- An air brake has a ring piston that presses on a turning disc. This part draws the piston back when the air is let out, and stops it from turning.
- Datum: the end face of the fixed cover's boss, flat from 111 to 128 mm diameter.
- The piston's seat is flat from 165 to 183 mm diameter. At rest it lies 0.3 mm in front of the datum, towards the disc. Clamping moves it 0.4 mm further.
- Both faces can be tapped.
- Drag of the piston's seals: up to 400 N.
- Torque on the piston: up to 140 N m either way, without play.
- A 110 mm neck turns in the middle. The disc's face turns 3.5 mm in front of the datum.
- The piston's recess is 183 mm wide.
- 200 pieces a year; dry surroundings.

Pins or a spline would need play to slide. A flat ring screwed to both faces has none: it is stiff in its own plane and soft across it. It is also thin enough for the 3.5 mm in front of the boss.

The ring is 0.5 mm spring steel, 182 mm outside and 111 inside. Sixteen holes on a 120 mm circle take M4 screws to the boss, and sixteen on 173 mm the piston's.

The free width is about 18.5 mm. Taken as a bent strip with both edges held all round, the 0.3 mm offset at rest gives about 560 N. At 0.7 mm the bending stress is about 630 MPa, which hardened strip stands. A ring of 1 mm would see twice that.

Eight screws on each circle are too few for the seals. On the boss they stand 47 mm apart, and the thin ring lifts between them. Each 7.6 mm button head holds about 26 mm of the ring's 460 mm mean circumference, so eight give about 250 N, 150 N short of the seals' 400 N. Sixteen hold 16 x 26 = 416 mm, which gives about 510 N. The designers of the boss and the piston are asked for sixteen evenly spaced M4 threads each, on the same circles.

Torque is easy: 140 N m / 0.06 m = 2.3 kN, over 152 mm² between the inner holes, is 15 MPa.

It is laser cut from strip that is already hardened and tempered, so it stays flat and needs no heat treatment. The offset comes from the seats, not from forming.

The model, in OpenSCAD:

```openscad
// Tilt return spring. A flat ring, screwed to the cover's boss and to the piston: it takes the piston's torque without play, and draws it back.
// At rest the piston's seat dishes it by 0.3 mm; here it is drawn flat.
// z runs from the disc towards the cover. The datum, the end face of the cover's boss, is at z = 5.5.

$fn = 256;

CLEARANCE_HOLE = 4.5;  // M4

neck = 110;
piston = 200;
boss = 130;

LINING_W = 8;
SPRING_Z = 5;
SPRING_T = 0.5;
lining_bore = piston - 1 - 2 * LINING_W;

module screw_holes(count, d) {
    for (k = [0 : count - 1])
        rotate(360 * k / count)
            translate([d / 2, 0])
                circle(d = CLEARANCE_HOLE);
}

translate([0, 0, SPRING_Z])
    linear_extrude(SPRING_T)
        difference() {
            circle(d = lining_bore - 1);
            circle(d = neck + 1);
            // Sixteen on each circle: between eight, the thin ring lifts and is too weak for the piston's seals
            screw_holes(16, boss - 10);
            screw_holes(16, lining_bore - 10);
        }
```
